The dispensing head of a gantry hangs on one vertical plate that runs on guide blocks. Origin: nozzle axis and underside of the swivel bracket; x right, y up, seen from the front.

Behind it:
- four guide blocks at x ±60, y -33 and 37, each M4 on a 26 square, 34 wide and 61 high
- nut holder, M5 at x ±20, y -38 and -24; thrust 900 N

In front, with M6 threads facing back:
- swivel bracket at x -75, -32, 32, y 6
- valve mount at x 78, 102, y 77

Also in front:
- sensor, M4 at x 68, 90, y -58
- cable chain end, M4 at x -61.5, -46.5, y 135; at the top of travel the chain curls back over the plate from y 195

A lid rests on the top edge at y 238, M5 at x 54, 103. A crash puts 100 N on the tip, 225 below the origin. Sixty a year.

Everything on the head meets here, so the plate is milled from 12 mm 6061: light to lift, and thick enough for M5 threads in its top edge with 3.5 mm of metal on either side.

It spans x -90 to 115 and y -70 to 238. The upper left corner is cut down to y 155. The chain curls back from y 195 when the head is up, so a full corner would run into it. The step leaves 40 mm.

Screws for blocks and nut holder go in from the front. Those for swivel bracket and valve mount go in from behind, and their heads are sunk 6.5 mm. This matters at x -75, y 6, where the head reaches under a guide block.

In a crash the 100 N acts 262 mm below the upper blocks and 192 mm below the lower. With 70 mm between them, the lower pair takes about 374 N and the upper about 274 N the other way. The plate is anodised.

The part in build123d (millimetres):

```python
"""Slide plate, lying on its back: x and y as in the brief, z = 0 the back face. So UP here is toward the front, and FRONT is down the plate."""

from build123d import *

RIGHT = (1, 0, 0)
BACK = (0, 1, 0)
FRONT = (0, -1, 0)
UP = (0, 0, 1)
DOWN = (0, 0, -1)
PITCH = {3: 0.5, 4: 0.7, 5: 0.8, 6: 1, 8: 1.25, 10: 1.5, 12: 1.75, 16: 2}
CLEAR = {3: 3.4, 4: 4.5, 5: 5.5, 6: 6.6, 8: 9, 10: 11}
COUNTERBORE, SINK = {4: 8.5, 5: 9.5, 6: 11, 8: 14}, {4: 4.5, 5: 5.5, 6: 6.5}


def both(v):
    return -v, v


def grid(xs, ys):
    return [(x, y) for x in xs for y in ys]


def square(side):
    return grid(both(side / 2), both(side / 2))


def around(centres, pattern):
    return [(x + u, y + v) for x, y in centres for u, v in pattern]


BLOCKS = {20: (77.5, 44, 30, grid(both(18), both(16))), 15: (61.4, 34, 28, square(26))}  # HGH-CA
PLATE = 12
SMALL_CHAIN = (37, 22, 25, 30, 3.5, 6, 4)


def chain_holes(chain):
    width, _, _, end, _, side, m = chain
    return grid([end / 2], both(width / 2 - side - m - 1))


CARRIAGE_Z = 795
RISER_X = 60
LOOP_X = -54
LOOP_Z = 410
LOOP_RUN = 125
HEAD_Z = 960
SLIDE_BLOCKS, SLIDE_XS, SLIDE_LOW, SLIDE_SHOULDER, SLIDE_TOP = grid(both(RISER_X), (-33, 37)), (-90, 115), -70, 155, 238
LOOP_LOW = CARRIAGE_Z + LOOP_Z - LOOP_RUN - HEAD_Z
NUT_Z = -45
NUT_SCREWS = grid(both(20), (7, 21))
SWIVEL_SCREW_XS = (-75, -32, 32)
GUN_X = 90
GUN_Z = 65
MOUNT_H = 24
GUN_SCREWS = grid(both(12), [MOUNT_H / 2])
LID_SCREW_XS = (54, 103)
LASER_PLATE_HOLES = grid((68, 90), [-58])
ADD, CUT = Mode.ADD, Mode.SUBTRACT


def at(origin=(0, 0, 0), z=UP, x=None):
    return Location(Plane(origin, x_dir=x or (BACK if abs(Vector(z).X) > 0.999 else RIGHT if abs(Vector(z).X) < 0.001 else None), z_dir=z))


def on(points, z):
    return [(x, y, z) for x, y in points]


def rods(d, starts, length, way=UP, mode=ADD):
    with Locations(*[at(p, way) for p in starts]):
        Cylinder(d / 2, length, align=(Align.CENTER, Align.CENTER, Align.MIN), mode=mode)


def holes(d, mouths, depth, way=DOWN):
    rods(d, mouths, depth, way, CUT)


def tapped(m, mouths, depth, way=DOWN, spare=3):
    """Blind threads, drilled so many spare pitches deeper."""
    holes(m, mouths, depth, way)
    holes(round(m - PITCH[m], 1), mouths, depth + spare * PITCH[m], way)


def counterbored(m, mouths, depth, sink, way=DOWN):
    holes(CLEAR[m], mouths, depth, way)
    holes(COUNTERBORE[m], mouths, sink, way)


def plate(outline, t, radius=0, plane=Plane.XY, mode=ADD):
    if sum(a[0] * b[1] - a[1] * b[0] for a, b in zip(outline, outline[1:] + outline[:1])) < 0:
        outline = outline[::-1]
    with BuildSketch(plane) as sketch:
        Polygon(*outline, align=None)
        if radius:
            fillet(sketch.vertices(), radius)
    extrude(sketch.sketch, t, dir=plane.z_dir, mode=mode)


def loop_holes(end):
    return [(LOOP_X + v, end + u) for u, v in chain_holes(SMALL_CHAIN)]


SLIDE_BACK_SCREWS = grid(SWIVEL_SCREW_XS, [PLATE / 2]) + around([(GUN_X, GUN_Z)], GUN_SCREWS)

left, right = SLIDE_XS
with BuildPart() as p:
    plate([(left, SLIDE_LOW), (right, SLIDE_LOW), (right, SLIDE_TOP), (20, SLIDE_TOP), (-28, SLIDE_SHOULDER), (left, SLIDE_SHOULDER)], PLATE, 7)
    counterbored(4, on(around(SLIDE_BLOCKS, BLOCKS[15][3]), PLATE), PLATE, SINK[4])
    counterbored(5, on(around([(0, NUT_Z)], NUT_SCREWS), PLATE), PLATE, SINK[5])
    counterbored(6, on(SLIDE_BACK_SCREWS, 0), PLATE, SINK[6], UP)
    holes(4, on(LASER_PLATE_HOLES + loop_holes(LOOP_LOW), PLATE), PLATE)
    tapped(5, [(x, SLIDE_TOP, PLATE / 2) for x in LID_SCREW_XS], 12, FRONT)

result = p.part
```
